- Carries and turns a 280 mm tube carrier at up to 70 rpm; 3,000 a year.
- Datum: the carrier's front face; depths run back.
- Carrier: 0 to 2 mm, bore 10.3 mm, with a cross slot 18 x 2.4 mm for a 2 x 16 mm spring pin. Other carriers centre on the shaft's front end.
- Hub: 2 to 23.5 mm, bore 10 mm, M4 set screw at 15 mm; needs an end stop.
- Rubber seal for a 12 mm shaft: 23.5 to 28 mm.
- Bearings, bore 12 mm, inner rings 15.8 mm outside: 33.5 to 39.5 and 51.5 to 57.5 mm. The rings need locating between them.
- Coupling: from 60.5 mm, bore 8 mm, 7.5 mm usable, M4 set screw at 64.5 mm.
- Bending 3.5 N m at the hub's rear end; torque 0.6 N m.
- Front end meets spills and ethanol.

Every neighbour slides on from one end or the other, so the diameters step up to a collar in the middle. The collar is 15 mm across and 12 mm long, fills the space between the bearings, and stays below the inner rings' 15.8 mm.

The journals are ground to 12.005 mm for a light press fit. Ahead of them the shaft drops to 11.97 mm, so the front bearing passes freely. The 9.97 mm nose ends at a shoulder that stops the hub. Bending there is 3.5 N m / 97 mm³ = 36 MPa, low for stainless 303, which also resists spills and turns well.

The nose passes through the carrier and stands 4 mm in front of it, as a spigot for other carriers. A 2 mm cross hole, 0.7 mm behind the carrier's face, puts the drive pin in its slot. Flats 5.5 mm long lie under both set screws, so their burrs can't jam the bores. The 7.97 mm tail carries torque only, at about 6 MPa.

The model, in OpenSCAD:

```openscad
// Shaft.

$fn = 96;

BOX_FRONT = 28;
BOX_T = 1.5;
DISC_T = 2;
HUB_L = 21.5;
HUB_SET = 15;
BACKING_T = 4;
BLOCK_AT = BOX_FRONT + BOX_T + BACKING_T;
BLOCK_L = 26;
BEARING_BORE = 12;
BEARING_W = 6;
BEARING_PITCH = 18;
JOURNAL_D = BEARING_BORE + 0.005;
NOSE_D = 10;
COLLAR_D = 15;
TAIL_D = 8;
PLAY = 0.03;
CHAMFER = 0.5;
COUPLING_AT = BLOCK_AT + BLOCK_L + 1;
COUPLING_HUB = 8;
COUPLING_SETS = [4, 19];
SHAFT_FROM = -4;
SHOULDER_AT = DISC_T + HUB_L;
SHAFT_TO = COUPLING_AT + COUPLING_HUB - 0.5;
COLLAR_FROM = BLOCK_AT + BEARING_W;
COLLAR_TO = BLOCK_AT + BEARING_PITCH;
PIN_D = 2;
PIN_L = 16;
PIN_AT = DISC_T / 2 - 0.3;
FLAT = 0.5;
FLAT_L = 5.5;
SHAFT_FLATS = [[NOSE_D, HUB_SET], [TAIL_D, COUPLING_AT + COUPLING_SETS[0]]];

module turned() {
    nose_r = (NOSE_D - PLAY) / 2;
    seat_r = (BEARING_BORE - PLAY) / 2;
    journal_r = JOURNAL_D / 2;
    collar_r = COLLAR_D / 2;
    tail_r = (TAIL_D - PLAY) / 2;

    rotate_extrude()
        polygon([
            [0, SHAFT_FROM],
            [nose_r - CHAMFER, SHAFT_FROM],
            [nose_r, SHAFT_FROM + CHAMFER],
            [nose_r, SHOULDER_AT],
            [seat_r, SHOULDER_AT],
            [seat_r, BLOCK_AT],
            [journal_r, BLOCK_AT],
            [journal_r, COLLAR_FROM],
            [collar_r, COLLAR_FROM],
            [collar_r, COLLAR_TO],
            [journal_r, COLLAR_TO],
            [journal_r, COUPLING_AT - CHAMFER],
            [journal_r - CHAMFER, COUPLING_AT],
            [tail_r, COUPLING_AT],
            [tail_r, SHAFT_TO - CHAMFER],
            [tail_r - CHAMFER, SHAFT_TO],
            [0, SHAFT_TO]
        ]);
}

difference() {
    turned();

    // set screw flats
    for (f = SHAFT_FLATS)
        translate([f[0] / 2 - FLAT, -f[0] / 2, f[1] - FLAT_L / 2])
            cube([2, f[0], FLAT_L]);

    // cross pin
    translate([0, 0, PIN_AT])
        rotate([0, 90, 0])
            cylinder(d = PIN_D, h = PIN_L, center = true);
}
```
